The motor shaft of a hollow robot joint drives the gear at its front and carries brake and encoder at its rear. Datum: its front end.

| Neighbour | Bore or size, mm | From – to, mm |
|---|---|---|
| Gear's wave generator, pressed on | 22.5 | 0 – 10 |
| Shaft seal lip | 25 | 10 – 14 |
| Front bearing, fixed both ways | 25 | 15.5 – 22.5 |
| Magnet ring, bonded | 28 | 28 – 54 |
| Rear bearing, floating | 25 | 58 – 65 |
| Brake disc | 24, two flats 23 apart | 68 – 76 |
| Encoder ring, whose bore narrows to 19 behind | 24 | 84.6 – 88.1 |
| Small bearing inside the shaft | 21 outside | 80 – 84 |

- A slowly turning tube 15 mm across runs through the shaft.
- A circuit board stands at 91 mm.
- Speed 2,500 rpm; torque up to 3 N m.
- 1,000 a year.

With a 15 mm tube inside and 25 mm bearings outside, little wall is left, so the shaft is 42CrMo4, turned with its seats ground. The 19.5 mm bore leaves 2.25 mm all round the tube.

The thinnest driven section is the nose, at 1.5 mm of wall. There 3 N m gives 3,000 / 975 = 3 MPa of shear, so stiffness and good seats matter more than strength.

A collar of 31 mm sets the magnet ring's place. In front of it a 28 mm shoulder meets the front bearing, and a groove on the bearing's other side takes a snap ring. The rear journal is 1 mm longer than its bearing.

Two flats 23 mm apart drive the brake disc and run out to the tail, so the disc slides on from behind. The tail is bored for the small bearing. The shaft ends at 88.1 mm, 2.9 mm short of the board.

The part in build123d (millimetres):

```python
"""Rotor shaft large. Its front end, the datum, lies at z = 43.5, and z runs toward the tail."""

from dataclasses import dataclass
from typing import NamedTuple
from build123d import *

SEAM_GAP = 0.5
LEAD_IN = 0.4
PRESS = 0.04
BEARING_FIT = 0.01
SHAFT_D, SHAFT_BORE, SHAFT_END_D, BRAKE_SEAT_D, BRAKE_FLATS, MAGNET_SEAT_D = 25, 19.5, 22.5, 24, 23, 28
BALL_W = 7
SNAP_DEPTH = 0.5
SNAP_GROOVE_W = 1.3
SEAL_W = 4
MOUTH_SEAL_H = 2.5
TUBE_BALL_OD = 21
TUBE_BALL_W = 4
SPIGOT_L = 1.5
PILOT_H = 2
SENSOR_RECESS = 3
END_PLATE_T = 9
CODE_T = 1.5
CODE_GAP = 1.4
BOARD_T = 1.6
LOWER_STANDOFF = 7
UPPER_STANDOFF = 8
SHAFT_TAIL = LOWER_STANDOFF - CODE_GAP - CODE_T


@dataclass(frozen=True)
class Module:
    """One size of joint. z runs from the joint's front to its rear."""

    name: str
    gear: int
    pitch_d: float
    boss_d: float  # of the flexspline
    cup_l: float
    cup_pcd: float
    cup_screw: tuple  # thread, length
    cup_screws: int
    ring_d: float  # of the circular spline
    spline_w: float
    ring_screw: tuple
    race_d: float
    roller_d: float
    bearing_w: float
    body_d: float
    bore_d: float  # of the joint's housing, at its front
    rim_pcd: float
    rim_screw: tuple
    mount_pcd: float
    mount_screw: tuple
    flange_t: float
    pilot_d: float
    hub_pcd: float
    hub_screw: tuple
    output_d: float
    output_t: float
    spoke_w: float
    sensor_t: float
    stator_d: float
    stator_l: float
    rotor_d: float
    brake_l: float
    rated: float
    peak: float

    ring_pcd = property(lambda m: m.ring_d - 8)
    plate_pcd = property(lambda m: m.body_d - 8)
    brake_pcd = property(lambda m: m.stator_d - 6.5)
    hub_d = property(lambda m: m.hub_pcd + m.hub_screw[0] + 6)
    rim_spigot_d = property(lambda m: m.pilot_d + 4)
    bearing_d = property(lambda m: m.bore_d - 2 * MOUTH_SEAL_H)
    bearing_bore = property(lambda m: m.pitch_d + 4)
    relief_d = property(lambda m: m.bore_d - 1.5)
    flange_d = property(lambda m: m.bearing_d - 1)
    link_bore = property(lambda m: m.pilot_d - 8)
    web_bore = property(lambda m: m.body_d + 2)
    z_gauges = property(lambda m: SENSOR_RECESS - SEAM_GAP)
    z_output = property(lambda m: m.sensor_t - SEAM_GAP)
    z_spokes = property(lambda m: m.z_output - 3)
    z_rim = property(lambda m: m.z_spokes - SPIGOT_L)
    z_relief = property(lambda m: m.z_rim + 1 + SEAL_W)
    z_bearing = property(lambda m: m.z_spokes + m.ring_screw[0] + 1)
    z_bearing_end = property(lambda m: m.z_bearing + m.bearing_w)
    z_gear = property(lambda m: m.z_bearing_end + PILOT_H + 0.5)
    z_cup = property(lambda m: m.z_output + m.output_t)
    z_motor = property(lambda m: m.z_cup + m.cup_l)
    z_spline = property(lambda m: m.z_motor - m.spline_w)
    z_flange = property(lambda m: m.z_motor - PILOT_H)
    z_seat = property(lambda m: m.z_flange + m.flange_t)
    z_web = property(lambda m: m.z_seat + m.mount_screw[1] - m.flange_t - 1)
    z_front_ball = property(lambda m: m.z_motor + SEAL_W + 1.5)
    z_stator = property(lambda m: m.z_front_ball + BALL_W + 2.5)
    z_plate = property(lambda m: m.z_stator + m.stator_l + 2)
    z_rear_ball = property(lambda m: m.z_plate - 1)
    z_brake = property(lambda m: m.z_plate + END_PLATE_T)
    z_encoder = property(lambda m: m.z_brake + m.brake_l)
    z_tube_ball = property(lambda m: m.z_encoder - TUBE_BALL_W)
    z_reading = property(lambda m: m.z_encoder + LOWER_STANDOFF)
    z_drive = property(lambda m: m.z_reading + BOARD_T + UPPER_STANDOFF)
    z_top = property(lambda m: m.z_drive + BOARD_T)


LARGE = Module(
    "large", gear=25, pitch_d=64, boss_d=40, cup_l=34, cup_pcd=30, cup_screw=(6, 12), cup_screws=8, ring_d=85, spline_w=10,
    ring_screw=(4, 50), race_d=91, roller_d=4, bearing_w=11, body_d=92, bore_d=120, rim_pcd=106, rim_screw=(5, 35),
    mount_pcd=104, mount_screw=(5, 16), flange_t=8, pilot_d=92, hub_pcd=50, hub_screw=(5, 10), output_d=60, output_t=8,
    spoke_w=14, sensor_t=12, stator_d=76, stator_l=32, rotor_d=48, brake_l=16, rated=140, peak=204)


class Steps(NamedTuple):
    """A turned piece from z = start: (diameter, up to z) outside and inside."""

    start: float
    outside: list
    inside: list


def flank(start, steps, way, edge=LEAD_IN):
    """(radius, z) along the steps, with a chamfer on each proud corner. way: 1 outside, -1 inside."""
    points, z0 = [], start
    for k, (d, z1) in enumerate(steps):
        r = d / 2
        rises = [way * (r - steps[n][0] / 2) if 0 <= n < len(steps) else 1 for n in (k - 1, k + 1)]
        low, high = [min(edge, rise / 2) if d else 0 for rise in rises]
        points += [(r - way * low, z0), (r, z0 + low)] if low > 0 else [(r, z0)]
        points += [(r, z1 - high), (r - way * high, z1)] if high > 0 else [(r, z1)]
        z0 = z1
    return points


def spin(points, mode=Mode.ADD):
    with BuildSketch(Plane.XZ) as half:
        Polygon(*points, align=None)
    revolve(half.sketch, Axis.Z, mode=mode)


def turn(steps, edge=LEAD_IN):
    spin(flank(steps.start, steps.outside, 1, edge) + flank(steps.start, steps.inside, -1, edge)[::-1])


def raise_sketch(sketch, z0, z1, mode=Mode.ADD, plane=Plane.XY):
    extrude(plane.offset(z0) * sketch, z1 - z0, dir=plane.z_dir, mode=mode)


def shaft_groove(m):
    return SHAFT_D - 2 * SNAP_DEPTH, m.z_front_ball - SNAP_GROOVE_W, m.z_front_ball


def rotor_shaft_steps(m):
    end, journal = m.z_encoder + SHAFT_TAIL, SHAFT_D + BEARING_FIT
    return Steps(m.z_spline,
                 [(SHAFT_END_D + PRESS, m.z_motor), (journal, m.z_front_ball + BALL_W), (MAGNET_SEAT_D, m.z_stator + 1),
                  (MAGNET_SEAT_D + 3, m.z_stator + 3), (MAGNET_SEAT_D, m.z_rear_ball), (journal, m.z_rear_ball + BALL_W + 1),
                  (BRAKE_SEAT_D, end)], [(SHAFT_BORE, m.z_tube_ball), (TUBE_BALL_OD - BEARING_FIT, end)])


def brake_flats():
    with BuildSketch() as flats:
        with PolarLocations(BRAKE_FLATS / 2 + 5, 2):
            Rectangle(10, 22)
    return flats.sketch


m = LARGE

with BuildPart() as shaft:
    turn(rotor_shaft_steps(m))
    root, z0, z1 = shaft_groove(m)
    spin([(root / 2, z0), (SHAFT_D, z0), (SHAFT_D, z1), (root / 2, z1)], Mode.SUBTRACT)
    raise_sketch(brake_flats(), m.z_brake, m.z_encoder + SHAFT_TAIL, Mode.SUBTRACT)

result = shaft.part
```
